On a router spindle's shaft, threaded M25 x 1.5, this piece clamps the inner rings of the front bearings and forms the turning half of a dust seal. Count from the inner ring's front face, outwards. The fixed cap around it is bored 42.4 mm from 0 to 2 mm, 32.6 mm to 5.5 mm and 44.6 mm to 10.5 mm, where it ends; the seal needs a gap of 0.3 mm that never rubs. Spanner flats on the shaft begin at 18 mm and must stay free. It turns at 24,000 rpm, carries 200 N of cutter thrust into the bearing and must neither work loose nor upset the balance. It is tightened by hand with a pin spanner that has 4 mm pins. Annual quantity 3,000.

One turned piece of 42CrMo4 does both jobs. A 32 mm sleeve, 6 mm long, passes the cap's inner bore and presses on the ring; its face is ground, because a crooked face would tilt the bearing. Beyond it a 44 mm rim fills the cap's outer bore. Both run 0.3 mm clear, with 0.5 mm between the step and the cap.

Two grooves, 1 mm wide and 1 mm deep, lie in the rim inside the cap and throw off dust and mist.

The nut is 17 mm long, 1 mm short of the flats. That leaves enough rim outside the cap for two radial M4 locking screws at 13 mm, placed opposite each other so that they balance. Four holes for the pins, 5 mm deep on a 35 mm circle, sit in the front face. The finish is blackened.

The part in build123d (millimetres):

```python
"""Lock nut."""

from build123d import *

LOCK_SLEEVE = 32
LOCK_OD = 44
LOCK_STEP = 6
LOCK_LONG = 17
SLINGERS, SLINGER = (7, 9), 1  # grooves in its rim, inside the cap, throw off dust and mist
LOCK_SCREW_AT = 13  # two radial screws lock it
PIN_HOLE, PIN_DEEP, PIN_CIRCLE = 4, 5, 35  # for a pin spanner
ER_THREAD = 25


def turned(profile, mode=Mode.ADD):
    """Revolves a list of (diameter, z) about Z."""
    return revolve(Face(Wire.make_polygon([(d / 2, 0, z) for d, z in profile])), Axis.Z, mode=mode)


def blind_hole(d, deep, mouth=None, mouth_deep=0):
    """A drilled hole down from z = 0, with the drill's point and a wider mouth."""
    return [(0, 0), (mouth or d, 0), *([(mouth, -mouth_deep), (d, -mouth_deep)] if mouth else []), (d, -deep), (0, -deep - 0.18 * d)]


def diagonals(circle):
    return PolarLocations(circle / 2, 4, 45).local_locations


LOCK_OUT = [(LOCK_SLEEVE - 1, 0), (LOCK_SLEEVE, 0.5), (LOCK_SLEEVE, LOCK_STEP), (LOCK_OD, LOCK_STEP), (LOCK_OD, LOCK_LONG - 0.5), (LOCK_OD - 1, LOCK_LONG)]

with BuildPart() as nut:
    turned([(ER_THREAD, 0), *LOCK_OUT, (ER_THREAD, LOCK_LONG)])  # M25 x 1.5
    root = LOCK_OD - 2 * SLINGER
    for z in SLINGERS:
        turned([(root, z), (LOCK_OD, z), (LOCK_OD, z + SLINGER), (root, z + SLINGER)], Mode.SUBTRACT)
    hole = turned(blind_hole(PIN_HOLE, PIN_DEEP), Mode.PRIVATE)
    with Locations(*[Pos(Z=LOCK_LONG) * at for at in diagonals(PIN_CIRCLE)]):
        add(hole, mode=Mode.SUBTRACT)
    with Locations(Pos(Z=LOCK_SCREW_AT) * Rot(0, 90, 0)):
        Hole(2)  # M4

result = nut.part
```
